When nothing is mounted in the centre of a machine's rotary table, chips and coolant would fill its Morse 4 socket. This plug closes the mouth. The socket measures 31.267 mm in diameter at its mouth, 0.2 mm below the table's face, and narrows by 0.0519 mm per mm over 98 mm; a 28 mm hole leads on from its lower end, through which a drift can reach. Work lies flat on the table's face and must never touch the plug. It carries no load, but must stay in when the table stands upright, and it must not score the hardened, ground socket. Forty a year are wanted.

The socket's own taper can do the holding: a Morse taper is slim enough to stick, so the plug needs no thread or seal. It is turned from C45 to the same taper, 0.015 mm larger in diameter, and pressed in by hand. Plain C45 is softer than a hardened socket, so the plug takes the marks.

Its top is drawn 1 mm below the table's face. Pressed in by hand, the plug stops as soon as the tapers meet, and the extra 0.015 mm in diameter holds it 0.015 / 0.0519 = 0.3 mm higher. Its top then lies 0.7 mm below the face, which still keeps it clear of the work. It is 29 mm long, from 31.2 mm down to 29.7 mm across. That is enough taper to guide it straight and leaves most of the socket empty. A drift through the 28 mm hole strikes the flat lower end and frees it. The top has a slot 1.5 mm wide and 2 mm deep.

The model, in FreeCAD:

```python
"""Centre plug."""

import FreeCAD as App
import Part
from FreeCAD import Vector

SLIP = 0.03
MORSE_D = 31.267
MORSE_TAPER = 0.0519
SPINDLE_TOP, PLUG_TOP = -0.2, -1  # both lie under the work


def morse(z, over=0):
    """A point of the Morse 4 taper."""
    return ((MORSE_D + over + MORSE_TAPER * (z - SPINDLE_TOP)) / 2, z)


CENTRE_PLUG, PLUG_SLOT = [morse(z, SLIP / 2) for z in (-30, PLUG_TOP)], (1.5, 2)

(r0, z0), (r1, z1) = CENTRE_PLUG
plug = Part.makeCone(r0, r1, z1 - z0, Vector(0, 0, z0))

width, depth = PLUG_SLOT
slot = Part.makeBox(2 * MORSE_D, width, depth, Vector(-MORSE_D, -width / 2, PLUG_TOP - depth))

result = plug.cut(slot)
Part.show(result)
```
